This plate closes the end of a vacuum gate valve's body and carries the drive. Positions are across and along the 22 x 82 mm body opening, from its centre; depths are from the joint face.
- Copper gasket round the opening, 2 mm thick and 3.4 mm wide. The body flange bites it with a land 0.8 mm below its face.
- Twelve M6 bolts through the neck's plate at (±19.5, ±10), (±19.5, ±36) and (±8.5, ±51.5).
- Two 4 mm dowels at (±19.5, −23) stand 4 mm out of the body flange.
- At (0, 23) a bush ring enters from outside with a spigot 18.9 mm across and 5 mm long, joined leak-tight from the vacuum side.
- A pivot bracket, foot 21 x 6 mm, sits at (0, 37.2), 2.5 mm deep. Its vented M3 screws at (±7.5, 37.2) enter 4.6 mm.
- 10⁻¹¹ mbar, 200 °C, helium tested.
- 400 a year.

The bonnet must seal in metal, hold the bush ring and give the pivot bracket a firm seat. I mill it from 304 plate, 51 x 114 x 12 mm.

A recess 1.3 mm deep holds the gasket. Its land, 0.5 mm wide, lies 0.8 mm below the face, so 0.2 mm of copper is bitten on this side when the plates meet. Inside it the plate is sunk 2.5 mm to the bracket's seat.

The bracket's threads are blind and drilled 7 mm deep from that seat, which leaves 2.5 mm of solid metal behind them. A 9.5 mm plate would be pierced there and leak.

A 21 mm well reaches down to the end of the bush ring's spigot, so that weld can be made on the vacuum side. The 19 mm hole below it is 5 mm long.

Both dowel holes lie on one side of centre, so the bonnet fits only one way round. Two grooves, 1.5 mm wide, lead from gasket to plate edge for helium.

The model, in OpenSCAD:

```openscad
// Bonnet.

$fn = 96;

RECESS_DEPTH = 1.2;
LEAK_W = 1.5;  // helium test grooves
BODY_W = 88;
BODY_T = 28;
BODY_R = 6;
WALL = 3;
ROOM_W = BODY_W - 2 * WALL;
ROOM_T = BODY_T - 2 * WALL;
ROOM_R = BODY_R - WALL;
PLATE_W = 51;
PLATE_H = 114;
PLATE_R = 4;
BONNET_T = 12;
BOLT_HOLE = 6.6;
BOLT_ROW = 19.5;
BOLT_STEPS = [10, 36];
END_BOLT = [8.5, 51.5];
GASKET_T = 2;
GASKET_W = 3.4;
GASKET_PLAY = 0.3;
ROOF_DEPTH = 2.5;
// two sunk lands bite the copper until the plates meet
LAND_IN = 1.2;
LAND_OUT = 1.7;
LAND_H = 0.5;
BITE = 0.2;
LAND_DEPTH = GASKET_T / 2 - BITE;
GASKET_RECESS = LAND_DEPTH + LAND_H;
// the bonnet goes on one way only, land over land
DOWELS = [[-BOLT_ROW, -23], [BOLT_ROW, -23]];
DOWEL_OUT = 4;
SIDES = [-1, 1];
BOLTS = concat(
    [for (a = SIDES, b = SIDES, z = BOLT_STEPS) [a * BOLT_ROW, b * z]],
    [for (b = SIDES, a = SIDES) [a * END_BOLT[0], b * END_BOLT[1]]]
);
OFFSET = 23;
WELL_D = 21;
WELL_DEPTH = 4.5;
RING_SPIGOT = 19;
SLIP = 0.1;
DOWEL_D = 4;
FOOT_Z = 37.2;
FOOT_SCREWS = 15;
FOOT_TAP = [3, 2.5, 6, 7];  // thread, core, thread depth, drilled depth
eps = 0.01;

module rounded_rectangle(w, h, r) {
    offset(r = r) square([w - 2 * r, h - 2 * r], center = true);
}

// The inside of the body, seen along the travel.
module room_outline(grown = 0) {
    rounded_rectangle(ROOM_T + 2 * grown, ROOM_W + 2 * grown, ROOM_R + grown);
}

module land_outline() {
    difference() {
        room_outline(LAND_OUT);
        room_outline(LAND_IN);
    }
}

// The same in body flange and bonnet: it centres the gasket and guards the land.
module gasket_recess() {
    difference() {
        translate([0, 0, -eps])
            linear_extrude(GASKET_RECESS + eps) room_outline(GASKET_W + GASKET_PLAY);
        translate([0, 0, LAND_DEPTH])
            linear_extrude(LAND_H + eps) land_outline();
    }
}

// Drilled upwards from z = 0.
module blind_thread(d, core, depth, drilled) {
    translate([0, 0, -eps]) {
        cylinder(d = d, h = depth + eps);
        cylinder(d = core, h = drilled + eps);
    }
}

module bonnet() {
    difference() {
        linear_extrude(BONNET_T) rounded_rectangle(PLATE_W, PLATE_H, PLATE_R);

        gasket_recess();
        translate([0, 0, -eps])
            linear_extrude(ROOF_DEPTH + eps) room_outline();

        // the test grooves end outside the land
        translate([0, 0, -eps])
            linear_extrude(RECESS_DEPTH + eps)
                difference() {
                    square([LEAK_W, PLATE_H + 2 * eps], center = true);
                    room_outline(GASKET_W);
                }

        translate([0, OFFSET, -eps]) {
            cylinder(d = RING_SPIGOT, h = BONNET_T + 2 * eps);
            cylinder(d = WELL_D, h = ROOF_DEPTH + WELL_DEPTH + eps);
        }

        for (p = BOLTS)
            translate([p[0], p[1], -eps])
                cylinder(d = BOLT_HOLE, h = BONNET_T + 2 * eps);

        for (p = DOWELS)
            translate([p[0], p[1], -eps])
                cylinder(d = DOWEL_D + SLIP, h = DOWEL_OUT + 1 + eps);

        for (s = SIDES)
            translate([s * FOOT_SCREWS / 2, FOOT_Z, ROOF_DEPTH])
                blind_thread(FOOT_TAP[0], FOOT_TAP[1], FOOT_TAP[2], FOOT_TAP[3]);
    }
}

bonnet();
```
